A robot's forearm has a service opening in its roof, over moving toothed belts. It needs a lid.
- Opening: 74 mm along the arm, 58 mm across.
- Around it lies a recess, 86.6 x 86.6 mm, 3 mm deep, with R8.3 corners, on the same centre.
- M3 threads in the recess floor at ±34 mm along and ±36 mm across.
- Screws may reach 8 mm below the roof's surface at most, since the belts run under it.
- Nothing may stand above the roof: the arm is wiped clean there.
- Opened with a hex key whenever belts are checked or changed; no machine load.
- 500 a year, for an anodised aluminium arm.

The lid has to end level with the roof, screws included. That settles flat-head screws and a sheet thick enough to sink them. In 3 mm aluminium the M3 countersink takes about 1.7 mm and leaves 1.3 mm of straight hole under it, so the edge isn't sharp.

The plate is 86 mm square with R8 corners, 0.3 mm smaller than the recess on each side. It rests on the recess floor all round the opening, with 14 mm of land at the sides that carry the screws.

M3 x 8 screws end exactly at the allowed depth. I laser-cut the outline from 5052 sheet, then drill and countersink the four holes, because a laser can't cut the cone. The hole pattern is 68 x 72 mm, so the lid must be turned the right way round.

The model, in build123d:

```python
"""Belt cover."""

from collections import namedtuple
from build123d import *

def corners_of(length, width):
    return [(sx * length / 2, sy * width / 2) for sx in (-1, 1) for sy in (-1, 1)]


CLEAR = {3: 3.4, 4: 4.5, 5: 5.5, 6: 6.6, 8: 9.0, 10: 11.0}
SUNK_HEAD = 2.24
SUNK = "ISO10642"
Bolts = namedtuple("Bolts", "kind m length points sink thread", defaults=(0, 0))  # sink: depth of the counterbore; thread: depth of the tapped hole
Cover = namedtuple("Cover", "w t bolts")
BELT_COVER = Cover(86, 3, Bolts(SUNK, 3, 8, corners_of(68, 72)))
COVER_R = 8
FACING = {"+Z": Rot(0, 0, 0), "-Z": Rot(180, 0, 0), "+X": Rot(0, 90, 0), "-X": Rot(0, -90, 0), "+Y": Rot(-90, 0, 0), "-Y": Rot(90, 0, 0)}
DOWN = (Align.CENTER, Align.CENTER, Align.MAX)


def seats(points, level, facing="+Z"):
    """Places on a face at that level, each with its z pointing out of the face."""
    lift = {"Z": lambda u, v: (u, v, level), "X": lambda u, v: (level, u, v), "Y": lambda u, v: (u, level, v)}[facing[1]]
    return [Pos(*lift(u, v)) * FACING[facing] for u, v in points]


def drilled(places, d, depth):
    with Locations(*places):
        Cylinder(d / 2, depth, align=DOWN, mode=Mode.SUBTRACT)


def countersunk(places, m, depth):
    drilled(places, CLEAR[m], depth)
    with Locations(*places):
        Cone(CLEAR[m] / 2, SUNK_HEAD * m / 2, (SUNK_HEAD * m - CLEAR[m]) / 2, align=DOWN, mode=Mode.SUBTRACT)


def cover_blank(cover):
    with BuildSketch() as blank:
        RectangleRounded(cover.w, cover.w, COVER_R)
    return blank.sketch


cover = BELT_COVER

with BuildPart() as sheet:
    extrude(cover_blank(cover), cover.t)
    countersunk(seats(cover.bolts.points, cover.t), cover.bolts.m, cover.t)

result = sheet.part
```
